Eight dosing pumps hang on the rear wall of a bottle bay, with electronics behind. Design that wall, 500 a year.

Measure from the cabinet's centre line and the base's top face.
- The bay is 548 mm wide. The deck's underside is 270 mm up.
- 13 mm behind the wall's front, the base has 5 mm holes at 0 and ±200 mm, and the deck has M4 studs at ±200 mm.
- Pump heads are 67 x 66 mm. A 3.2 mm hose leaves each top, 20 mm left of the axis, and goes through the wall in a rubber grommet for a 6 mm hole.
- Behind each head is a NEMA 17 stepper: 22 mm pilot, M3 on a 31 mm square, 0.26 N m.
- Bottles stand as far as 23 mm right of centre.
- Waste hoses need the left 75 mm. One 5 mm hose and a sensor lead pass through 257.5 mm up, 19 and 39 mm from the bay's side, in grommets for 8 mm holes. An M8 union sits 58.5 mm up, 19 mm from it.

Users pull heads off forwards at an estimated 20 N. The wall is earthed.

Eight heads side by side take 8 x 67 = 536 mm, and the waste hoses leave 473 mm. So six sit in an upper row at 79 mm pitch, and two sit 82 mm lower, to the right of the bottles.

The lower two are offset so that each outlet hose rises through the middle of a 12 mm gap between upper heads. All eight hoses then pass through one row of 6 mm holes, 225.5 mm up.

Each motor gets a 22.4 mm hole for its pilot and two screw holes on a diagonal, 43.8 mm apart. Full torque loads each screw with 0.26 / 0.0438 = 5.9 N, so four aren't needed.

The wall is DC01 steel, laser-cut, bent and powder-coated. At 1.5 mm it is 1.5³ = 3.4 times as stiff as 1 mm sheet against the pull on a head.

Flanges 22 mm deep turn backwards, out of the wet bay. The lower one has holes for three M4 clinch nuts and an earth stud, the upper one plain holes for the deck's studs. The coat insulates, so a 10 mm circle round the earth stud's hole is masked on the flange's upper face, where the earth tag sits.

The part in CadQuery (millimetres):

```python
"""Pump wall, in its place in the cabinet: x = 0 is the centre line, y = 0 the cabinet's front, and z = 0 the floor, 16.5 mm below the base's top face."""

import cadquery as cq

WIDTH = 600
FOOT_H = 15
WALL_H = 270
THICK = 1.5
SIDE = WIDTH / 2
BASE_TOP = FOOT_H + THICK
SEAM = BASE_TOP + WALL_H
POST_W = 26
BAY, BAY_D = SIDE - POST_W, 150
M3_CLEAR, M4_CLEAR = 3.4, 5
CLINCH = {3: (4.2, 6.3, 1.5), 4: (5.4, 7.9, 2)}  # shank, body, height
WALL_Y, WALL_LOW_X = BAY_D + 13, (-200, 0, 200)
WALL_STUDS = [(x, WALL_Y) for x in WALL_LOW_X[::2]]
PUMP_PITCH = 79
PUMP_AT = [(-161.5 + k * PUMP_PITCH, 183.5) for k in range(6)] + [(135 + k * PUMP_PITCH, 101.5) for k in range(2)]
LOOP_R = 20
GROMMET_Z = 242
NEMA_PITCH = 31
NEMA_PILOT = 22
NEMA_HOLES = [(x * NEMA_PITCH / 2, y * NEMA_PITCH / 2) for x, y in ((-1, -1), (1, 1), (-1, 1), (1, -1))]
WASTE_AT = (-200, 64)
WASTE_PORTS, FILTER_AT = [(WASTE_AT[0] + dx, 274) for dx in (-55, -35)], (-255, 75)
WALL_EARTH = (100, WALL_Y)


def holes(plane, d, points, reach=8):
    """Round holes that reach to both sides of the plane."""
    return cq.Workplane(plane).pushPoints(points).circle(d / 2).extrude(reach, both=True)


GROMMETS = [(x - LOOP_R, GROMMET_Z) for x, z in PUMP_AT]
PUMP_BOLTS = [(x + dx, z + dz) for x, z in PUMP_AT for dx, dz in NEMA_HOLES[:2]]

length = 2 * (BAY - 0.5)
inside = (
    cq.Workplane("XY", origin=(0, BAY_D + THICK, BASE_TOP + THICK))
    .box(length, 22 - THICK, WALL_H - 2 * THICK, centered=(True, False, False))
    .edges("|X and <Y")
    .fillet(THICK)
)
wall = (
    cq.Workplane("XY", origin=(0, BAY_D, BASE_TOP))
    .box(length, 22, WALL_H, centered=(True, False, False))
    .edges("|X and <Y")
    .fillet(2 * THICK)
    .cut(inside)
)

face = cq.Plane.named("XZ", origin=(0, BAY_D, 0))
low = cq.Plane.named("XY", origin=(0, 0, BASE_TOP))
top = cq.Plane.named("XY", origin=(0, 0, SEAM))

result = (
    wall.cut(holes(face, NEMA_PILOT + 0.4, PUMP_AT))
    .cut(holes(face, M3_CLEAR, PUMP_BOLTS))
    .cut(holes(face, 6, GROMMETS))
    .cut(holes(face, 8, WASTE_PORTS))
    .cut(holes(face, 8.4, [FILTER_AT]))
    .cut(holes(low, CLINCH[4][0], [(x, WALL_Y) for x in WALL_LOW_X]))
    .cut(holes(top, M4_CLEAR, WALL_STUDS))
    .cut(holes(low, 4, [WALL_EARTH]))
)
```
